The gear case in a welding robot's wrist is open on one side and has to be closed. Grease must stay in and spatter out. The torch cable moves close by, so the outside must be smooth.

Datum: bending axis on the case's machined face; x forward, z up, depth inward.
- Openings: 48 mm round at the datum and 44.5 mm round at x 32.5, z 0.
- Inside, the nearest part is a pin end 2 mm below the face.
- M3 threads at (−16, −28), (−16, 28), (50, −26) and (50, 44).
- The machined face ends at x 58.5 in a step 2 mm high, and the wrist's ring rises at x 59.
- A 4 mm setting pin must pass at (0, 36).
- No pressure; occasional removal for service. 1,500 a year.

Nothing inside stands above the face, so a flat plate is enough and needs no forming. It is laser-cut from 2 mm DC01, stiff enough between four screws to press on a bead of liquid gasket, and painted. Steel also stands up to spatter.

The plate overlaps the rear opening by about 12 mm. At the front it must stop at x 58, 0.5 mm before the step, so only 3.2 mm of sealing face remains beside the idler's opening. That is the place to watch when the gasket is applied.

Rear corners have 30 mm radii, and the holes take low button-head screws, so the cable finds no sharp corner or tall head to catch on. The plate's rim still stands 2 mm above the face and is cut square; its outer edge must be rounded to about 0.5 mm before painting. A 5 mm hole at (0, 36) lets the setting pin through with 0.5 mm to spare all round; the case locates the pin, not the cover.

The model, in CadQuery:

```python
"""Wrist cover.

The origin is on the bending axis, and y points out of the case. The case's machined face is at y = -33; the plate lies on it and reaches y = -31.
"""

import cadquery as cq

SHEET = 2
CLEAR = {3: 3.4, 4: 4.5, 5: 5.5, 6: 6.6, 8: 9, 10: 11, 16: 18}
DOWEL = 4

J5_ZERO = (0, 36)
WRIST_INSIDE = -33
RING_TOP = 59
WRIST_COVER_SCREWS = [(-16, -28), (-16, 28), (50, -26), (50, 44)]  # (x, z), M3

corners = [(-36, -40, 30), (RING_TOP - 1, -31, 3), (RING_TOP - 1, 54, 4), (40, 56, 16), (-36, 34, 30)]  # (x, z, radius)

plate = (
    cq.Workplane("XZ", origin=(0, WRIST_INSIDE, 0))
    .polyline([(x, z) for x, z, radius in corners])
    .close()
    .extrude(-SHEET)
)
for x, z, radius in corners:
    corner = cq.selectors.NearestToPointSelector((x, WRIST_INSIDE + SHEET / 2, z))
    plate = plate.edges("|Y").edges(corner).fillet(radius)

result = (
    plate
    .pushPoints(WRIST_COVER_SCREWS)
    .hole(CLEAR[3])
    .pushPoints([J5_ZERO])
    .hole(DOWEL + 1)
)
```
